Needed: 1,500 carriages a year for a small screw-driven slide. Each links a guide block, a nut and the user's fixture. Take the block's top as datum. The block is 20 mm wide and 31 mm long with its end caps, and has four M3 threads, 3 mm deep, on 10 mm along and 15 mm across. The screw, 6 mm across, runs lengthwise 5 mm above the datum. Its nut is 12 mm long over all, with a body 7.96 mm across and a flange 23 x 8 x 2.5 mm with two M2.5 countersunk screws 16 mm apart. The fixture needs four M3 threads on a 20 mm square on top. The base's walls end 2 mm below the datum. The carriage travels 200 mm between plates 235 mm apart and must strike them before the block does, with nothing standing out of its ends. It carries 5 kg and takes 130 N along the screw in a stall.

Everything here hangs on the height of the nut's bore over the block, so I mill the carriage from 6061-T6 bar, with one set-up each for underside, load face and nut end. It is 32 mm long: 0.5 mm longer than the block at each end, and short enough for 203 mm of free run.

A seat 20.1 mm wide and 1 mm deep straddles the block. The 8 mm bore, reamed for the nut's body, runs right through and clears the screw. A pocket 2.5 mm deep takes the flange flush, with 0.4 mm of play above, below and at its ends, so that the bore and not the pocket locates the nut.

The M3 x 12 block screws sit in counterbores 3.5 mm deep and enter the block by 2.5 mm, 0.5 mm short of its thread's end. The load threads are 5 mm deep, as the nut's screw holes pass beneath two of them. The low build costs metal: 1 mm remains under the bore and 0.6 mm under the pocket.

The model, in CadQuery:

```python
"""Carriage. Origin: the middle of the underside, 1 mm below the block's top. X runs along the screw, and the nut goes into the +X end."""

import cadquery as cq

WIDTH = 30
AXIS_H = 20  # screw axis above the underside of the slide's base; SEAT_H and CARRIAGE_TOP count from there too
LEAD_IN = 0.3  # chamfer on the nut's bore and the load threads
TAP_DRILL = {2.5: 2.05, 3: 2.5}
CLEARANCE = {2.5: 2.9, 3: 3.4}
COUNTERBORE = {2.5: 5, 3: 6}
TAP_RUN_OUT = 1  # drilled beyond a blind thread
SEAT_H = 5
SCREW_WAY_D = 8  # the nut's bore, which also clears the screw
BLOCK_W = 20
BLOCK_TOP = 10
BLOCK_PITCH_X = 10
BLOCK_PITCH_Y = 15
CARRIAGE_L, CARRIAGE_H, CARRIAGE_TOP = 32, 14, 28
BLOCK_SEAT_PLAY = 0.1
BLOCK_SCREW = 3
BLOCK_BORE_DEPTH = 3.5
BLOCK_BORE_CHAMFER = 0.2
LOAD_THREAD, LOAD_PITCH = 3, 20
LOAD_THREAD_DEPTH = 5
FLANGE_D, FLANGE_W, FLANGE_T = 23, 8, 2.5  # thickness
FLANGE_PLAY, FLANGE_POCKET_R = 0.4, 2
NUT_SCREW = 2.5
NUT_SCREW_PITCH = 16
NUT_THREAD_DEPTH = 4.2
CARRIAGE_BOTTOM = CARRIAGE_TOP - CARRIAGE_H
BLOCK_SEAT_DEPTH = SEAT_H + BLOCK_TOP - CARRIAGE_BOTTOM
NUT_AXIS_H = AXIS_H - CARRIAGE_BOTTOM
ON_FLOOR = (True, True, False)


NUT_SCREW_PLACES = [(side * NUT_SCREW_PITCH / 2, 0) for side in (-1, 1)]


def flange_pocket_outline():
    return (
        cq.Sketch()
        .rect(FLANGE_D + 2 * FLANGE_PLAY, FLANGE_W + 2 * FLANGE_PLAY)
        .vertices()
        .fillet(FLANGE_POCKET_R)
    )


block_seat = cq.Workplane("XY").box(
    CARRIAGE_L, BLOCK_W + BLOCK_SEAT_PLAY, BLOCK_SEAT_DEPTH, centered=ON_FLOOR
)  # seat of the size 9 block

top = cq.Workplane("XY", origin=(0, 0, CARRIAGE_H))
nut_end = cq.Workplane("YZ", origin=(CARRIAGE_L / 2, 0, NUT_AXIS_H))
pocket_floor = cq.Workplane("YZ", origin=(CARRIAGE_L / 2 - FLANGE_T, 0, NUT_AXIS_H))

carriage = (
    cq.Workplane("XY")
    .box(CARRIAGE_L, WIDTH, CARRIAGE_H, centered=ON_FLOOR)
    .cut(block_seat)
    .copyWorkplane(top)
    .rarray(BLOCK_PITCH_X, BLOCK_PITCH_Y, 2, 2)
    .cboreHole(CLEARANCE[BLOCK_SCREW], COUNTERBORE[BLOCK_SCREW], BLOCK_BORE_DEPTH)
    .rarray(BLOCK_PITCH_X, BLOCK_PITCH_Y, 2, 2)
    .cskHole(CLEARANCE[BLOCK_SCREW], COUNTERBORE[BLOCK_SCREW] + 2 * BLOCK_BORE_CHAMFER, 90)
    .rarray(LOAD_PITCH, LOAD_PITCH, 2, 2)
    .cskHole(LOAD_THREAD, LOAD_THREAD + 2 * LEAD_IN, 90, LOAD_THREAD_DEPTH)
    .rarray(LOAD_PITCH, LOAD_PITCH, 2, 2)
    .hole(TAP_DRILL[LOAD_THREAD], LOAD_THREAD_DEPTH + TAP_RUN_OUT)
)

carriage = (
    carriage.copyWorkplane(nut_end)
    .placeSketch(flange_pocket_outline())
    .cutBlind(-FLANGE_T)
    .copyWorkplane(pocket_floor)
    .pushPoints([(0, 0)])
    .cskHole(SCREW_WAY_D, SCREW_WAY_D + 2 * LEAD_IN, 90)
    .pushPoints(NUT_SCREW_PLACES)
    .hole(NUT_SCREW, NUT_THREAD_DEPTH)
    .pushPoints(NUT_SCREW_PLACES)
    .hole(TAP_DRILL[NUT_SCREW], NUT_THREAD_DEPTH + TAP_RUN_OUT)
)

result = carriage
```
